The cross-beam of a washing head, two a robot. Datum: middle of its length, mid-height, back face.

- Back: two links, M5 at ±248, heights −17, 0 and 17; hood arms, M4 at ±467 and ±483, heights −14 and 16; chain cover, M4 at +505, heights ±15.
- Ends: brush arms, 60.3 mm high inside with webs at ±515, slip over top and bottom; M5 at ±505, 11 and 23 forward.
- Top: a handle, M5 on 120 mm centres, 17 forward; its grip stands 48 above and 31 behind its feet, and lifts 250 N.
- Front: a motor, 45 mm thick and 165 long, runs inward from the +515 web, its axis 30 forward. Bristles sweep to within 56 mm of the back face.
- Cables with plugs up to 26 mm across come through from behind at ±190. Ties, cable junctions and sensor brackets go along the underside, 18 forward: junctions, M4 at ±181 and ±199; brackets, M4 at −292, −276, 348 and 364. In the same row, sensor leads with 10 mm plugs pass down at −385 and 255.

It works outdoors in spray, and must not twist noticeably.

A closed tube would twist less, but the motor has to lie half inside the beam's depth to stay clear of the bristles. So I fold a channel that opens toward the brush: 60 mm high to fit the arms, 30 mm deep and 1,024 mm long.

As a beam it is strong enough. A 250 N lift bends it with 125 N × 188 mm = 23.5 N m, under 10 MPa even at the handle's holes. The upper flange alone would be too weak under the handle's feet: the grip stands 31 mm behind them, so each foot bends the flange with 125 N × 31 mm = 3.9 N m. Over some 25 mm of flange that is 180 MPa, too near the 235 MPa at which mild steel yields. So a strip of zinc plated mild steel, 144 × 24 × 3 mm, backs that flange from below. I ask it of the handle's designer, with two 5.5 mm holes on its centre line, 120 mm apart; the handle's own M5 × 12 screws hold it, and still reach 6.7 mm into the feet. Even alone, the strip would carry the 3.9 N m at 104 MPa. At its rear edge, 19 mm from the grip, the flange takes 125 N × 19 mm = 2.4 N m, 110 MPa at most: less than half the yield. Twist decides the material: steel is three times as stiff as aluminium, so I use 2.3 mm mild steel, laser cut, bent, then zinc plated and powder coated. The last 16 mm of both flanges are masked outside: powder on beam and arms, 4 × 0.07 mm, would fill the 0.3 mm of play between them.

Ten slots of 78 × 8 mm lighten the web. Clinched nuts serve the arms, hood, cover and sensor brackets; at the drive end the motor blocks a spanner. The lower flange has 11 mm holes under the handle's screws to let the driver in. Two 30 mm holes pass the cables' plugs. One row of holes in the lower flange serves ties, junctions, brackets and sensor leads, and the unused ones drain it.

The model, in FreeCAD:

```python
"""Head beam. A channel along y that opens toward the brush; its back lies on x = 0."""

import FreeCAD as App
import Part
from FreeCAD import Vector

SHEET = 2.28
SHEET_R = 2.5
CLEAR = {3: 3.4, 4: 4.5, 5: 5.5, 6: 6.6}
CLINCH_HOLE = {3: 4.2, 4: 5.4, 5: 6.4}
SIDES = (-1, 1)
HANDLE_SPAN = 120
LINK_SCREW_Y, LINK_SCREWS = 248, (-7, 10, 27)
BEAM_U, BEAM_V, BEAM_H, BEAM_D, BEAM_Y = 71, 10, 60, 30, 512
BEAM_SLOTS = [(y, v) for y in (-416, -316, 0, 316, 416) for v in (-14, 14)]
BEAM_HANDLE_U, BEAM_CABLE_Y = 88, 190
BEAM_GROMMET, LEAD_GROMMET = (30, 8), (12, 3.5)  # hole, bore: the holes pass the finished loom's plugs, and slit grommets follow
LIP_U = 89
TIE_HOLE = 5
TIE_Y = ((-235, -320, -410, -450), (120, 0, -120, -235, -320))  # front, rear
SPLITTER_SCREWS = (-9, 9)
ARM_SCREW_Y = 505
ARM_SCREWS = (82, 94)
COVER_SCREW_V = 15
HOOD_ARM_SCREWS = [(y, v) for y in (467, 483) for v in (-4, 26)]
SENSOR_Y = 320
SENSOR_BODY = (28, 20, 17)
SENSOR_NECK = 7
LEAD_PLUG = [(10, 11), (9, 15), (6, 6)]  # coupling nut, grip, strain relief
LEAD_PLUG_AT = SENSOR_BODY[0] / 2 + SENSOR_NECK  # from the sensor's axis
LEAD_PLUG_END = LEAD_PLUG_AT + sum(length for _, length in LEAD_PLUG)
SEAT_WEB = 18
SEAT_SCREWS = (10, 26)


def bar(x, h, r):
    """A bar along the beam from x to its lips, h to each side of the middle, with its two long edges at x rounded."""
    box = Part.makeBox(BEAM_D - x, 2 * BEAM_Y, 2 * h, Vector(x, -BEAM_Y, -h))
    edges = [e for e in box.Edges if abs(e.CenterOfMass.x - x) < 1e-6 and abs(e.CenterOfMass.y) < 1e-6]
    return box.makeFillet(r, edges)


def slot(y, z, length, width, r):
    """A cutter for a rounded slot in the web, centred on (y, z)."""
    box = Part.makeBox(SHEET, length, width, Vector(0, y - length / 2, z - width / 2))
    return box.makeFillet(r, [e for e in box.Edges if abs(e.Length - SHEET) < 1e-6])


def web_holes(d, places):
    """Cutters for holes in the web at places (y, z)."""
    return [Part.makeCylinder(d / 2, SHEET, Vector(0, y, z), Vector(1, 0, 0)) for y, z in places]


def flange_holes(d, places, bottom, top):
    """Cutters for holes in the flanges at places (x, y)."""
    return [Part.makeCylinder(d / 2, top - bottom, Vector(x, y, bottom)) for x, y in places]


BEAM_WEB_NUTS = [(s * y, v - BEAM_V) for s in SIDES for y, v in HOOD_ARM_SCREWS] + [(ARM_SCREW_Y, s * COVER_SCREW_V) for s in SIDES]
BEAM_LIP_NUTS = [(u - BEAM_U, s * ARM_SCREW_Y) for u in ARM_SCREWS for s in SIDES]
SEAT_NUT_Y = [s * SENSOR_Y + SEAT_WEB + y for s in SIDES for y in SEAT_SCREWS]
LIP_LEAD_Y = [s * SENSOR_Y - LEAD_PLUG_END - 12 for s in SIDES]
LIP_HOLES = {TIE_HOLE: sorted({*TIE_Y[0], *TIE_Y[1]}), CLINCH_HOLE[4]: SEAT_NUT_Y, LEAD_GROMMET[0]: LIP_LEAD_Y,
             CLEAR[4]: [s * BEAM_CABLE_Y + y for s in SIDES for y in SPLITTER_SCREWS]}

h = BEAM_H / 2
beam = bar(0, h, SHEET_R + SHEET).cut(bar(SHEET, h - SHEET, SHEET_R))

cutters = [slot(y, v, 78, 8, 2) for y, v in BEAM_SLOTS]
cutters += web_holes(CLINCH_HOLE[4], BEAM_WEB_NUTS)
cutters += web_holes(CLEAR[5], [(s * LINK_SCREW_Y, v - BEAM_V) for s in SIDES for v in LINK_SCREWS])
cutters += web_holes(BEAM_GROMMET[0], [(s * BEAM_CABLE_Y, 0) for s in SIDES])

cutters += flange_holes(CLINCH_HOLE[5], BEAM_LIP_NUTS, -h, h)
handle_screws = [(BEAM_HANDLE_U - BEAM_U, s * HANDLE_SPAN / 2) for s in SIDES]
cutters += flange_holes(CLEAR[5], handle_screws, 0, h)  # the handle's screws also hold a steel strip, 144 x 24 x 3, under the upper flange
cutters += flange_holes(11, handle_screws, -h, 0)  # lets the driver in
for d, places in LIP_HOLES.items():  # those that a head doesn't use drain it
    cutters += flange_holes(d, [(LIP_U - BEAM_U, y) for y in places], -h, 0)

result = beam.cut(cutters)
Part.show(result)
```
